Top and sides of a benchtop centrifuge's housing. Measure forward from the rear face, sideways from the middle, up from the floor sheet.

- Deck top: 254 high, front edge at 326.
- Chamber: axis at 155; a seal grips a 234 mm round edge; six M4 studs on a 132 radius, first at the side.
- Lid lock below: M4 studs at ±40 and ±92, 310 forward; it pushes up with 138 N at each side, ±106.
- Lid strikers: 25 mm grommet holes at ±123, 310 forward.
- M4 screws: floor ±151.5 at 20, 180, 340; rear flange under deck ±127 at 13; front cover, through the sides, at 339, heights 58 and 207.5.
- Front cover: 3 mm thick, face at 390, leaning back 33° above 191 high; chin below 49 running back 34° from level.
- Floor sheet: 2 mm thick, bent up at the rear into the rear wall, and at the front into a lip 33 high with its back at 360.5; inside radii 2 mm.
- Earth stud: right side, 310 forward, 108 high.
- Width at most 360 mm. Ethanol wiping. 1,500 yearly.

Deck and sides come from one sheet with four parallel bends, so no seam along the sides can let spills in. Spills can still pass the 0.3 mm joint between the deck's front edge and the front cover, and the strikers' holes; a drip shield below keeps them off the drive board. I use 1.5 mm DC01, laser cut, bent and powder coated. The paint is masked off round the earth stud, so that the earth lead's ring meets bare steel. At 325 mm wide, 45 mm of deck remains between the chamber's edge and each side.

The bottom edges turn inward by 19.5 mm and lie on the floor. They carry pressed-in M4 nuts, because 1.5 mm is too thin to tap, and the screws enter from below. Each nut keeps 4 mm from the start of the bend.

The lock pushes up 56 mm from each side. How far the deck bends there is to be tested.

Ahead of the deck the sides run on behind the front cover, following its slope and chin 3.3 mm inside its outer face. That leaves 0.3 mm of play behind the 3 mm wall and gives the cover's side screws metal to pass through. Studs are pressed into 4 mm holes and end flush with the deck.

The model, in CadQuery:

```python
"""Cabinet. y runs rearward from the front cover's face and z up from the table: the rear face is at y = 390, the floor sheet's top at z = 17."""

from math import radians, tan
import cadquery as cq

SIDES = (-1, 1)
CLEAR = {3: 3.4, 4: 4.5, 5: 5.5, 6: 6.6}
CLINCH = {3: (4.2, 6.3, 1.5), 4: (5.4, 7.9, 2), 5: (6.4, 8.7, 2), 6: (8.7, 11, 4)}  # shank, body, height
HALF = 162.5
BACK = 390
DECK = 271
FOOT_H = 15
SHEET, SKIN, WALL, SEAM = 2, 1.5, 3, 0.3
FLOOR = FOOT_H + SHEET
CEILING = DECK - SKIN
LIP_Y = 27.5
DECK_FRONT = 64
FLANGE_X = 143
FLANGE_SCREWS = [(s * 151.5, y) for s in SIDES for y in (50, 210, 370)]
DECK_SCREWS = [(s * 127, 377) for s in SIDES]
SIDE_SCREWS = [(51, 224.5), (51, 75)]
KINK, CHIN, LEAN, UNDERCUT = 208, 66, 33, 34
LOCK_Y = 80
HOOK_X = 123
GROMMET_D = 25
LOCK_STUDS = [(x, LOCK_Y) for x in (-92, -40, 40, 92)]
STRIKERS = [(s * HOOK_X, LOCK_Y) for s in SIDES]
AXIS_Y = 235
MOUTH_R = 117
CABINET_EARTH = (HALF, 80, 125)


def side_outline(inset):
    """The housing seen from the side: sloped panel, deck and undercut chin."""
    lean, under = tan(radians(LEAN)), tan(radians(UNDERCUT))
    outline = (
        cq.Workplane("YZ")
        .polyline([(-45, CHIN + 45 * under), (100, CHIN - 100 * under), (100, DECK), ((DECK - KINK) * lean, DECK), (-45, KINK - 45 / lean)])
        .close()
    )
    return outline.offset2D(-inset, "intersection") if inset else outline


# the folded sheet: deck, two sides and a flange under each
length = BACK - WALL - SEAM
section = cq.Workplane("XZ", origin=(0, BACK, (FLOOR + DECK) / 2))
inside = section.rect(2 * (HALF - SKIN), DECK - FLOOR - 2 * SKIN).extrude(length).edges("|Y").fillet(SKIN)
gap = cq.Workplane("XZ", origin=(0, BACK, FLOOR)).rect(2 * FLANGE_X, 4 * SKIN).extrude(length)
cabinet = (
    section.rect(2 * HALF, DECK - FLOOR)
    .extrude(length)
    .edges("|Y")
    .fillet(2 * SKIN)
    .cut(inside)
    .cut(gap)
)

# the sides run on behind the front cover's rim and the floor sheet's front lip
lip = LIP_Y + SHEET + SEAM
profile = (
    cq.Workplane("YZ")
    .polyline([
        (lip + 2, FLOOR), (BACK - 5, FLOOR), (BACK - 5, FLOOR + 2 * SKIN), (BACK, FLOOR + 5), (BACK, DECK),
        (DECK_FRONT, DECK), (DECK_FRONT, CHIN), (lip, CHIN), (lip, FLOOR + 5), (lip + 2, FLOOR + 2 * SKIN),
    ])
    .close()
    .extrude(HALF + 1, both=True)
    .union(side_outline(WALL + SEAM).extrude(HALF + 1, both=True))
)
cabinet = cabinet.intersect(profile)

# deck
bowl = (
    cq.Workplane("XY", origin=(0, AXIS_Y, CEILING))
    .circle(MOUTH_R)
    .polarArray(132, 0, 360, 6)
    .circle(2)
    .extrude(SKIN)
)
deck_holes = (
    cq.Workplane("XY", origin=(0, 0, CEILING))
    .pushPoints(LOCK_STUDS)
    .circle(2)
    .pushPoints(DECK_SCREWS)
    .circle(CLEAR[4] / 2)
    .pushPoints(STRIKERS)
    .circle(GROMMET_D / 2)
    .extrude(SKIN)
)

# flanges
flange_holes = (
    cq.Workplane("XY", origin=(0, 0, FLOOR))
    .pushPoints(FLANGE_SCREWS)
    .circle(CLINCH[4][0] / 2)
    .extrude(SKIN)
)

# sides
earth = cq.Workplane("YZ", origin=CABINET_EARTH).circle(2).extrude(SKIN, both=True)
side_holes = (
    cq.Workplane("YZ")
    .pushPoints(SIDE_SCREWS)
    .circle(CLEAR[4] / 2)
    .extrude(HALF + 1, both=True)
)

result = cabinet.cut(bowl).cut(deck_holes).cut(flange_holes).cut(earth).cut(side_holes)
```
